A figure's shoulder has an aluminium plate on its outside, with plugs standing on it. We need a cover that a fitter can pull off without a tool. Six a year.

Origin: the arm's lift axis, at the plate's outer face; h outward, x away from the trunk. The plate is 8 thick, from h −8 to 0, 54 wide with a round end of radius 27 about the axis, and runs on to x −80. Two steel screw heads lie 0.25 below its face, 20 above and 20 below the axis. Plugs and cables rise to h 7 between x −60 and 10, within 12 of the middle line.

Round the plate turns the arm's ball-shaped shell: radius 55, centred at h −44. On the arm's side of the axis it runs on as a sleeve, about 52 in radius, which stands up to h 8 beside the plate. From h −10 outward, a 94 opening about the lift axis is cut in it. The cover stays with the plate while the arm swings through 92°, from 18° to 110° off hanging and away from the trunk, and the two must never rub. The trunk's shell has a 116 opening for the shoulder, centred on the line along x at h −44. On that line the whole arm turns, cover and all. The opening's edge lies at x −54 or further from the trunk's middle. It should look like part of the ball. Black, indoors, no load.

The cover carries on the shoulder's ball, so its outside is a ball of 57 mm radius about the same centre. Toward the trunk the round runs straight on to x −62 as a hood over the plugs. Its end lies 8 mm or more inside the trunk's opening, with only 1 mm to spare all round. The shape has no flat to clamp or fold, and six a year need no mould: sintered PA12, filled and painted.

Below the plate's face a skirt closes the gap. It stays within 45 mm of the lift axis, which leaves 2 mm to the turning shell's opening. A slot 54.8 mm wide in the skirt fits over the plate with 0.4 mm a side and stops the cover from turning.

Inside, a room 50 mm wide reaches h 10.5 under a 2.5 mm roof. At the plugs' outer corners, where the roof curves down, more than 1 mm is left.

Two 8 × 3 mm magnets, glued into bosses, pull on the steel screw heads, so it comes off by hand. A straight pull meets the trunk after 1 mm: with the arm at its lowest, the fitter lifts the outer end first, and draws the cover away from the trunk as it rises. With the arm out sideways, its sleeve stands in the way.

The part in CadQuery (millimetres):

```python
"""Yoke cover. The origin is the ball's centre and y points outward: the plate's outer face, h 0, lies at y 44."""

import cadquery as cq

SUNK = 0.25  # a countersunk head lies this far under its face
SHELL_PLAY = 0.4
WALL = 2.5
PEG_D = 11
MAGNET = (8, 3)
ARM_MOUNT_PCD = 40
SHOULDER_DRIVE_LENGTH = 62
SWING_PLATE_X = 50
SWING_PLATE_T = 12
LEFT_X = 204
LINK_Y = 26
LINK_T = 8
LINK_R = 27
YOKE_X = SWING_PLATE_X + SWING_PLATE_T + SHOULDER_DRIVE_LENGTH - LEFT_X
CHEEK_Y = SHOULDER_DRIVE_LENGTH - LINK_Y
SHOULDER_R = 55
CHEEK_WAY = 94
HOOD_L = 62


def outward(y):
    """The XZ plane at height y; a negative extrusion runs outward."""
    return cq.Workplane("XZ", origin=(0, y, 0))


def posts(places, y, d, length=150):
    return outward(y).pushPoints(places).circle(d / 2).extrude(-length)


YOKE_MAGNETS = [(0, side * ARM_MOUNT_PCD / 2) for side in (-1, 1)]  # on the heads of two screws
MAGNET_Y = CHEEK_Y + LINK_T - SUNK


def yoke_dome(wall, face):
    """A ball that runs on toward the trunk as a hood over the lift actuator's plugs"""
    r = SHOULDER_R + 2 - wall
    mid = r * 0.5**0.5
    outside = cq.Workplane("XY").box(4 * r, r, 4 * r, centered=(True, False, True)).translate((0, face, 0))
    return (
        cq.Workplane("XZ")
        .moveTo(r, 0)
        .lineTo(-HOOD_L - wall, 0)
        .lineTo(-HOOD_L - wall, r)
        .lineTo(0, r)
        .threePointArc((mid, mid), (r, 0))
        .close()
        .revolve(360, (0, 0), (1, 0))
        .intersect(outside)
    )


def along_cheek(width, height):
    return outward(CHEEK_Y).center(YOKE_X / 2, 0).slot2D(-YOKE_X + width, width).extrude(-height)


room = (
    yoke_dome(WALL, CHEEK_Y + LINK_T)
    .intersect(along_cheek(2 * LINK_R - 4, SHOULDER_R))
    .cut(posts(YOKE_MAGNETS, MAGNET_Y + 1, PEG_D + 1))
)

# the arm's shell turns round the skirt
shell_way = outward(CHEEK_Y).circle(2 * HOOD_L).circle(CHEEK_WAY / 2 - 2).extrude(-LINK_T)

cover = (
    yoke_dome(0, CHEEK_Y + 1)
    .cut(shell_way)
    .cut(room)
    .cut(along_cheek(2 * (LINK_R + SHELL_PLAY), LINK_T))
    .cut(posts(YOKE_MAGNETS, MAGNET_Y, MAGNET[0] + SHELL_PLAY, MAGNET[1]))
)

result = cover
```
